The bellows of a toy accordion end on this frame, which plugs into the right-hand case and can be taken out for repair. From the centre of the case's rim, y into the case, the cavity is 176 x 99 mm with 11 mm corners and narrows by 1° a side; over the first 3 mm its mouth flares, to 0.8 mm more a side at the rim, which leads the foam in. The case's outside is 180 x 103 mm. Foam tape, 3 mm wide and 1.5 mm thick, must seal against the cavity wall beyond the pins. Four smooth 2 x 12 mm pins enter at x ±52.5, y 7.5. Their shanks start 1.5 mm above the case on top and flush below, and air may not leak past them. On the other side, card folds 12 mm deep are glued on, with 0.4 mm leather over the 24 mm next to each corner. A 50 N yank loads each pin with 12.5 N. Quantity: 100,000 a year.

It is an ABS moulding: a 2 mm flange for the bellows and a plug 13 mm deep. The flange is as large as the case outside and leaves a 157 x 80 mm opening for air and for the repairer's hands, into which only the four pin ribs reach, by 2 mm.

From the flare to 10 mm deep the plug has 0.3 mm of play, which centres it. The last 3 mm step back to leave 1 mm, so the 1.5 mm foam is squeezed by a third. The step backs the foam all round.

The pin holes are blind, inside solid ribs, so they can't leak, and the pins stop on their bottoms. Each hole is 2.2 mm with four crush ribs whose tips are 1.85 mm apart. Each rib gives 0.075 mm, which grips a smooth pin without needing a precise hole.

Rebates 0.4 mm deep take the leather at the corners, so the card between them lies flat.

The model, in CadQuery:

```python
"""Frame. The centre of the case's rim is at (0, 0, 52.5), and y points out of the right-hand (treble) case."""

import cadquery as cq
from math import radians, tan

WIDTH, HEIGHT, CORNER_R, MID_Z = 180, 103, 13, 52.5
WALL = 2
DRAFT = 1
SLANT = tan(radians(DRAFT))
SPIGOT_L = 13
GASKET_W = 3
GASKET_GAP = 1
PIN_RIB = (5, 10.5)
SPIGOT_PLAY = 0.3
PIN_X, PIN_Y, PIN_PROUD = 52.5, -7.5, 1.5  # the heads of the top pins stand clear of the case
PIN_L = 12
PIN_HOLE, PIN_GRIP = 2.2, 1.85  # its hole in the frame, and the tips of four crush ribs that grip it there
FOLD_DEPTH = 12
BELLOWS_PROUD = 0.5
GUSSET_T, GUSSET_SLACK, GUSSET_LAP = 0.4, 5, 6  # the card is cut back at its inner folds, which leaves the leather slack
FOLD_INSET = FOLD_DEPTH - BELLOWS_PROUD
LONG_WALL, SHORT_WALL = WIDTH - 2 * CORNER_R, HEIGHT - 2 * CORNER_R


def front(y):
    """A plane across the bellows that looks toward the treble end."""
    return cq.Workplane("XZ", origin=(0, y, MID_Z))


PINS = [
    cq.Location((0, 0, MID_Z))
    * cq.Location((0, 0, 0), (0, 1, 0), turn)
    * cq.Location((x, PIN_Y, HEIGHT / 2 + PIN_Y * SLANT))
    for turn in (0, 180)
    for x in (-PIN_X, PIN_X)
]
PIN_SEATS = [pin * cq.Location((0, 0, PIN_PROUD * (pin.toTuple()[0][2] > MID_Z))) for pin in PINS]


def outline(inset):
    return (
        cq.Sketch()
        .rect(WIDTH - 2 * inset, HEIGHT - 2 * inset)
        .vertices()
        .fillet(CORNER_R - inset)
        .reset()
    )


def tapered(y, depth, inset, draft=DRAFT):
    """The cases' outline at y, drafted toward the treble end."""
    return front(y).placeSketch(outline(inset)).extrude(depth, taper=draft)


def gusset_beds(plane):
    """Rebates for the end folds of the leather corners, so that the card lies flat between them."""
    reach = 2 * (GUSSET_SLACK + GUSSET_LAP)
    return (
        plane.rarray(LONG_WALL - reach + 3 * CORNER_R, SHORT_WALL - reach + 3 * CORNER_R, 2, 2)
        .rect(3 * CORNER_R, 3 * CORNER_R)
        .extrude(GUSSET_T)
    )


# Plugs into the treble case and carries the bellows' first fold
inset = WALL + GASKET_GAP
fold = (
    front(WALL)
    .placeSketch(outline(0))
    .extrude(WALL)
    .cut(front(WALL).placeSketch(outline(FOLD_INSET)).extrude(WALL))
)
ribs = (  # ribs that keep the pins' holes blind
    front(WALL)
    .rarray(2 * PIN_X, HEIGHT - 2 * inset - PIN_RIB[1], 2, 2)
    .rect(*PIN_RIB)
    .extrude(WALL + SPIGOT_L - GASKET_W + 0.5, taper=DRAFT / 2)
)
frame = (
    tapered(0, SPIGOT_L, inset)
    .union(tapered(0, SPIGOT_L - GASKET_W, WALL + SPIGOT_PLAY))  # centres the frame, and backs the gasket all round
    .cut(tapered(0, SPIGOT_L, inset + WALL, -DRAFT))
    .union(fold)
    .union(ribs)
)

# the pins stop on the bottoms of their holes
crush_ribs = cq.Workplane("XY").polarArray(PIN_GRIP, 45, 360, 4).polygon(4, PIN_GRIP).extrude(-PIN_L)
pin_hole = cq.Workplane("XY").circle(PIN_HOLE / 2).extrude(-PIN_L).cut(crush_ribs)
for seat in PIN_SEATS:
    frame = frame.cut(cq.Workplane(obj=pin_hole.val().moved(seat)))

result = frame.cut(gusset_beds(front(WALL)))
```
